- One of a pair of jaws that reach sideways into a winding ring, catch a thin copper wire and cut it. This jaw stops the wire and is the anvil for the other jaw's blade.
- Datum: gripper's middle plane, x = 0, and the face its jaws rise from, z = 0.
- Gripper jaw: 6 mm wide and 12 mm long; outer face at x = 9.6 when fully shut; M2.5 threads at z = 3.5 and 9.
- Blade and anvil must meet with 0.5 mm of each jaw's stroke left, at x = 33.
- The blade works from z = 63 to 72. The wire may arrive a few millimetres beyond that.
- The other jaw's arm crosses at z = 22 and above, between the gripper and x = 32.5.
- Force: up to 11 N at the blade, once per coil.
- Sixty are made each year.

The blade presses on the same spot for every coil, so the face must be hard: stainless steel 420, milled from flat bar in two set-ups, drilled in a jig and hardened.

The piece is cranked. A 3 mm root lies on the gripper's jaw, a 6 mm bar leads outward, and a 3 mm leg runs forward. The bar lies from z = 14.5 to 20.5. That clears the jaw's end and the screw heads, and leaves 1.5 mm to the arm that crosses in front.

The anvil face stands at x = 32.5 with the jaw fully shut. Contact at 33 therefore comes 0.5 mm early, and the gripper's force goes into the cut, not into its own stop.

The leg ends at z = 79, 7 mm past the blade, to catch wire that arrives further out. It is as wide as the jaw, 6 mm. At 11 N the section through the upper screw hole bears 11 × 58.5 / 4.65 = 138 MPa, which hardened steel takes. The whole jaw bends by about 0.25 mm, less than the 0.5 mm in hand.

The part in CadQuery (millimetres):

```python
"""Tweezer."""

import cadquery as cq

CLEARANCE = {2.5: 2.9, 3: 3.4, 4: 4.5, 5: 5.5, 6: 6.6, 8: 9}

JAW_X = (5.6, 9.6)
JAW_W = 6
JAW_L = 12
FINGER_T = 3
TWEEZER_L, TWEEZER_CRANK, TWEEZER_BAR, TWEEZER_BITE = 79, 33, 6, 0.5  # edge and anvil meet so far before the jaws' stroke ends
JAW_SCREW_D = 2.5
JAW_SCREW_Z = (3.5, 9)


def make_tweezer():
    """The rear, longer jaw: the ring lays the wire against it, and it is the blade's anvil"""
    inner, outer, face, bar = JAW_X[1], JAW_X[1] + FINGER_T, TWEEZER_CRANK - TWEEZER_BITE, (JAW_L + 2.5, JAW_L + 2.5 + TWEEZER_BAR)
    corners = [(inner, 0.5), (outer, 0.5), (outer, bar[0], 1.8), (face + FINGER_T, bar[0], 2), (face + FINGER_T, TWEEZER_L, 1), (face, TWEEZER_L, 1), (face, bar[1], 2), (inner, bar[1], 2)]
    tweezer = (
        cq.Workplane("XZ")
        .polyline([corner[:2] for corner in corners])
        .close()
        .extrude(JAW_W / 2, both=True)
    )
    for x, z, *radius in corners:
        if radius:
            tweezer = tweezer.edges("|Y").edges(cq.selectors.NearestToPointSelector((x, 0, z))).fillet(radius[0])

    # Clearance holes through what the screws clamp
    holes = (
        cq.Workplane("YZ", origin=(inner, 0, 0))
        .pushPoints([(0, z) for z in JAW_SCREW_Z])
        .circle(CLEARANCE[JAW_SCREW_D] / 2)
        .extrude(FINGER_T)
    )
    return tweezer.cut(holes)


result = make_tweezer()
```
